In storage and transport the fibre port of an optical module has to be closed against dust, by something that fingers can pull out and push back. From the nose face inwards, the port has an open mouth 12.8 x 8.3 mm, in which two latch hooks stand 8.8 mm apart from 0.1 mm behind the nose face, then corner guides 8.7 wide and 5.1 high from 4.1 mm deep, and at 9.5 mm the polished fibre face, which must not be touched; two 0.7 mm steel pins, 4.6 apart, stand 2.2 mm out of it. Outside, a pull handle's rails leave 14.9 mm of width. The yearly need is 200,000.

A soft TPE moulding can hold by friction alone, without a catch. The stem is 5.5 mm high, so the 5.1 mm guides pinch it by 0.2 mm above and below. Across the width it is 8.5 mm and runs free. A 0.4 mm chamfer starts it.

The stem is 9 mm long and ends 0.5 mm short of the fibre face. It is hollow, 6.4 x 2.5 mm at the mouth, which clears the two pins (5.3 mm over both) and cores out the stem. A side core forms the hollow, and the mould parts at the middle plane.

A cap of 14 x 9.4 mm with corners of 1 mm radius covers the mouth, sets the depth and still fits between the rails. In front of it a finger grip 9.2 mm wide is waisted from 6.6 to 2.8 mm, so that finger and thumb sit in the hollows when they pull.

The cap alone has to keep the dust out, since dust that gets past it reaches the fibre face along the stem's free sides. It laps the mouth by 0.55 mm above and below and covers its corners, and the nose face has room for it. A cap 8.4 mm high with corners of 1.5 mm radius would lap the mouth by only 0.05 mm above and below, less than a soft moulding can be relied on to keep, and would leave slivers of about 0.2 mm open at the corners.

The model, in CadQuery:

```python
"""Dust plug."""

import cadquery as cq

CORNER_R = 0.4
GAP = 0.1
PORT_W = 8.7
PORT_H = 5.1
MT_W = 6.4
MT_H = 2.5
CAP_W, CAP_H, CAP_T = 14, 9.4, 2
KNOB_L, KNOB_W, KNOB_H, KNOB_END, KNOB_WAIST = 12.2, 9.2, 6.6, 2.4, 2.8
STEM_L, STEM_PINCH = 9, 0.4

end = KNOB_END - KNOB_L
knob = (
    cq.Workplane("XZ")
    .moveTo(-CAP_T, KNOB_H / 2)
    .threePointArc(((end - CAP_T) / 2, KNOB_WAIST / 2), (end, KNOB_H / 2))
    .lineTo(-KNOB_L, KNOB_H / 2)
    .lineTo(-KNOB_L, -KNOB_H / 2)
    .lineTo(end, -KNOB_H / 2)
    .threePointArc(((end - CAP_T) / 2, -KNOB_WAIST / 2), (-CAP_T, -KNOB_H / 2))
    .close()
    .extrude(KNOB_W / 2, both=True)
    .edges("not >X")
    .fillet(0.4)
)

# the cap laps the port's mouth all round, corners too
cap = (
    cq.Workplane("YZ")
    .rect(CAP_W, CAP_H)
    .extrude(-CAP_T)
    .edges("|X")
    .fillet(1)
    .faces("<X")
    .edges()
    .fillet(0.4)
)

# the stem is pinched between the guide plates and hollow over the pins
stem = (
    cq.Workplane("YZ")
    .rect(PORT_W - 2 * GAP, PORT_H + STEM_PINCH)
    .extrude(STEM_L)
    .edges("|X")
    .fillet(2 * CORNER_R)
    .faces(">X")
    .edges()
    .chamfer(STEM_PINCH)
)
hollow = (
    cq.Workplane("YZ", origin=(STEM_L, 0, 0))
    .placeSketch(cq.Sketch().rect(MT_W, MT_H).vertices().fillet(CORNER_R))
    .extrude(-STEM_L + 1, taper=1)
)

result = knob.union(cap).union(stem).cut(hollow)
```
